Background: an underwater vehicle steers by a small camera that looks out through its clear nose. The camera needs a firm stand on the electronics tray.

Datum: the tray's deck, on its centre line, in the plane of the camera board's back.
- Camera: a 32 × 32 mm board weighing 17 g, facing forward, with its lens axis 38 mm above the deck. Fixing holes on a 28 mm square take 2.2 mm tapping screws. A connector of 10 × 6 mm stands 5 mm out of the back, and its lead leaves aft.
- Tray: two M3 clearance holes, 24 mm to each side and 14 mm aft, with nuts underneath.
- Room: a circuit board begins 27 mm aft. The tray slides out through an opening that ends 87 mm above the deck.
- The aim must not shift when the tray is pulled out or knocked.
- Dry air. One a year.

Only stiffness matters here, since the camera weighs 17 g. One stand a year in dry air suits printed PETG, which needs no tooling and takes tapping screws directly.

The stand is an upright plate, 64 mm wide, 61 mm high and 6 mm thick, on a 4 mm foot. A 3 mm gusset at each end runs up to the height of the lens axis, so the plate can't nod. The foot reaches 22 mm back, which leaves 5 mm to the circuit board. The two screw holes lie between the gussets, open from above.

A 20 mm square window lets the connector and its lead through, so the board lies flat on the front face. Round it are four 1.8 mm pilots on the 28 mm square.

It is printed lying on that front face. The face comes out flat from the bed, and the foot and gussets rise from it without support.

The part in CadQuery (millimetres):

```python
"""Camera stand. The camera's board lies on the face y = 0."""

import cadquery as cq

CLEAR = {2.2: 2.4, 3: 3.4, 4: 4.5, 5: 5.5}
SMALL_PILOT = 1.8
SHEET = 3
FRAME_H = 150
RAIL_H = 130
FRAME_Z0 = RAIL_H + SHEET
MID_Z = FRAME_Z0 + FRAME_H / 2
GAP = 5
WALL = 10
HULL_H = FRAME_H - 2 * GAP
FLOOR_Z = MID_Z - HULL_H / 2 + WALL
DECK_Z = FLOOR_Z + 22
FOOT_T = 4
CAMERA_HOLES = 28
STAND_W, STAND_FOOT, STAND_H, STAND_T, STAND_WINDOW, STAND_SCREW_X = 64, 22, MID_Z + 23 - DECK_Z, 6, 20, 24
SIDES = (-1, 1)

STAND_SCREWS = [(s * STAND_SCREW_X, -(STAND_FOOT + STAND_T) / 2) for s in SIDES]

height = MID_Z - DECK_Z
stand = (
    cq.Workplane("XZ")
    .rect(STAND_W, 2 * STAND_H)
    .extrude(STAND_T)
    .intersect(cq.Workplane("XY").box(STAND_W, 2 * STAND_T, STAND_H, centered=(True, True, False)))
    .edges("|Y and >Z")
    .fillet(8)
)
foot = cq.Workplane("XY").center(0, -STAND_FOOT / 2).rect(STAND_W, STAND_FOOT).extrude(FOOT_T)
stand = stand.union(foot)
for s in SIDES:
    cheek = (
        cq.Workplane("YZ", origin=(s * STAND_W / 2, 0, 0))
        .polyline([(0, 0), (0, height), (-STAND_T, height), (-STAND_FOOT, FOOT_T), (-STAND_FOOT, 0)])
        .close()
        .extrude(-s * SHEET)
    )
    stand = stand.union(cheek)

camera = cq.Workplane("XZ", origin=(0, 0, height))
window = camera.rect(STAND_WINDOW, STAND_WINDOW).extrude(STAND_T).edges("|Y").fillet(2)
pilots = (
    cq.Workplane("XZ", origin=(0, 0, height))
    .rarray(CAMERA_HOLES, CAMERA_HOLES, 2, 2)
    .circle(SMALL_PILOT / 2)
    .extrude(STAND_T)
)
screws = cq.Workplane("XY").pushPoints(STAND_SCREWS).circle(CLEAR[3] / 2).extrude(FOOT_T)

result = stand.cut(window).cut(pilots).cut(screws)
```
